The drone's powder lance pulls out like a telescope. At the mouth of its fixed tube sits the part you are to design: it carries the lock that grips the sliding tube. 500 a year.

Datum is the mouth of the fixed tube, a carbon tube 22 mm outside and 20 mm bore; forward is positive. The sliding tube is 18 mm, and the piston on its rear end is 19.8 mm across. For cleaning, tube and piston must draw out forward through your part.

A loose plastic bush, 20 mm across, slips in from the front and guides the tube. Its flange, 22.6 mm across, rests on your front face at 11.5 mm. A hand nut with an internal M24 × 1 thread, reaching from 3.5 to 11 mm, squeezes a rubber sleeve against that bush.

If the nozzle blocks at 12 bar, the sliding tube pushes forward with 380 N, and the nut passes that to you. Powder, rain and gloved hands.

Everything here is round and thin, so it is turned from 6061 bar and anodised against wear and weather.

The rear is a sleeve, 25 mm outside and 38 mm long, glued over the fixed tube with 0.1 mm a side. A blocked nozzle's 380 N over some 2,600 mm² of glue is 0.15 MPa; the length also keeps the nose straight when the extended lance sags. An inner shoulder meets the tube's mouth and sets the depth.

Ahead of it the bore is 20.1 mm. That passes the 19.8 mm piston and also guides the 20 mm bush, so one size serves both. A small flare at the front helps them in.

The M24 × 1 thread runs from 4 to 11.5 mm and ends in a front face for the bush's flange. Behind it an undercut lets the thread run out. The wall there is 1.25 mm, or 84 mm² round, so 380 N makes only 4.5 MPa.

The model, in build123d:

```python
"""Middle gland."""

import math
from build123d import *

PITCH = {2.5: 0.45, 3: 0.5, 4: 0.7, 5: 0.8, 6: 1, 8: 1.25, 10: 1}  # coarse threads, except M10 x 1
UP = (0, 0, 1)


def sin(degrees):
    return math.sin(math.radians(degrees))


def cos(degrees):
    return math.cos(math.radians(degrees))


LANCE_TUBES = [(22, 6, 1470), (18, 20, 1540), (14, 54, 1590)]  # diameter, from, to; walls of 1
GLAND_L = 38
GLAND_THREAD = (4, 11.5)
CUT = Mode.SUBTRACT


def outline(points, plane=Plane.XY):
    """A sketch through (x, y), or (x, y, corner radius)."""
    if sum(a[0] * b[1] - b[0] * a[1] for a, b in zip(points, [*points[1:], points[0]])) < 0:
        points = points[::-1]
    with BuildSketch(plane) as sketch:
        Polygon(*[p[:2] for p in points], align=None)
        for x, y, radius in [p for p in points if len(p) > 2]:
            fillet(sketch.vertices().sort_by_distance((x, y, 0))[0], radius)
    return sketch.sketch


def turned(profile, at=(0, 0, 0), way=UP, mode=Mode.ADD):
    """Revolves (radius, height) about an axis."""
    axis = Plane(at, z_dir=way)
    revolve(outline(profile, Plane(at, x_dir=axis.x_dir, z_dir=-axis.y_dir)), Axis(at, way), mode=mode)


def rod(d, length, at=(0, 0, 0), way=UP, mode=Mode.ADD, draft=0):
    """A round boss or hole that starts at a point, and narrows by its draft."""
    tip = d / 2 - length * sin(draft) / cos(draft)
    add(Solid.make_cone(d / 2, tip, length, Plane(at, z_dir=way)) if draft else Solid.make_cylinder(d / 2, length, Plane(at, z_dir=way)), mode=mode)


def drill(holes):
    for hole in holes:
        rod(hole.d, hole.depth, hole.at, hole.way, CUT)
        if hole.kind == "tap":
            rod(hole.d - PITCH[hole.d], hole.depth + 3 * PITCH[hole.d], hole.at, hole.way, CUT)


def gland(d):
    """Bonded on the mouth of the tube round the stage of this diameter; its nose has a thread of d + 6, pitch 1, and its bore passes the piston."""
    r, (start, end) = d / 2, GLAND_THREAD
    return [(r + 2.1, -GLAND_L), (r + 3.5, -GLAND_L), (r + 3.5, 2), (r + 2.3, 2), (r + 2.3, start), (r + 3, start), (r + 3, end - 0.7), (r + 2.3, end),
            (r + 1.35, end), (r + 1.05, end - 1), (r + 1.05, 0), (r + 2.1, 0)]


profile = gland(LANCE_TUBES[1][0])
holes = ()

with BuildPart() as piece:
    turned(profile)
    drill(holes)

result = piece.part
```
